The axle of a small toy's two wheels also carries its last gear. Positions are along the axle from its middle, in mm. It turns in plain bearings of 2.1 bore, from 14.8 to 16.35 on both sides. The gear, bore 1.98, is pressed on at 13.1 to 14.6 and can only come from the right. The right wheel's hub, bore 1.485, is pressed on at 16.55 to 20.8 and needs a stop. Its cover takes the axle's end in a 1.58 socket from 20.95 to 22.6. On the left, a free wheel runs in a 2.08 bore from -16.55 to -18.0 and in a 1.58 socket from -20.95 to -22.6. Between them a clutch block, bore 1.485, is pressed on from -18.15 to -20.8 and also needs a stop. The bores of hub and block are countersunk 0.25 x 45° on their inner side. A child may twist one wheel against the other with 0.15 N m. The robot is used indoors; 300,000 a year are made.

The neighbours ask for two diameters. The body is 2.0 across, from -18.15 to 16.55, and both ends are reduced to 1.5. The steps are 45° cones that fit the countersinks. They are the stops for the clutch block and the right hub, so both are simply pressed home. The thinner right end also lets the gear pass freely. Only the last 3.5 mm of its way is a press fit, and the hub's knurl can't score the gear's bore.

The length is 44.8. The ends at -22.4 and 22.4 each leave 0.2 to their socket's floor. Both tips and both steps are bevelled to lead the bores on.

The twist settles the steel. In the 1.5 end, 0.15 N m makes 16 x 150 / (π x 1.5³) = 226 MPa of shear, too near the limit of soft wire. The blank is headed from 23MnB4, knurled where parts are pressed on, then hardened and tempered to about 35 HRC. Heading forms both ends without chips, which suits this volume.

The model, in CadQuery:

```python
"""Axle."""

import cadquery as cq

LEAD = 0.25  # length of the bevel at each step
PIN_POINT = 0.2
HUB_X = 16.55
AXLE_D, AXLE_END_D, AXLE_L = 2.0, 1.5, 44.8
HUB_FLOOR = 1.45
CARRIER_Z = HUB_FLOOR + 0.15  # from the free wheel's inner face out to the left step, where the clutch block stops


def axle_profile():
    """Radius and height, from the clutch's end to the drive hub's. The ends are reduced, so that the output gear passes over one and reaches its own knurl unscored."""
    body, end, half, left = AXLE_D / 2, AXLE_END_D / 2, AXLE_L / 2, -HUB_X - CARRIER_Z
    return [(0, -half), (end - PIN_POINT, -half), (end, PIN_POINT - half), (end, left - LEAD), (body, left), (body, HUB_X), (end, HUB_X + LEAD),
            (end, half - PIN_POINT), (end - PIN_POINT, half), (0, half)]


result = cq.Workplane("XZ").polyline(axle_profile()).close().revolve(360, (0, 0, 0), (0, 1, 0))
```
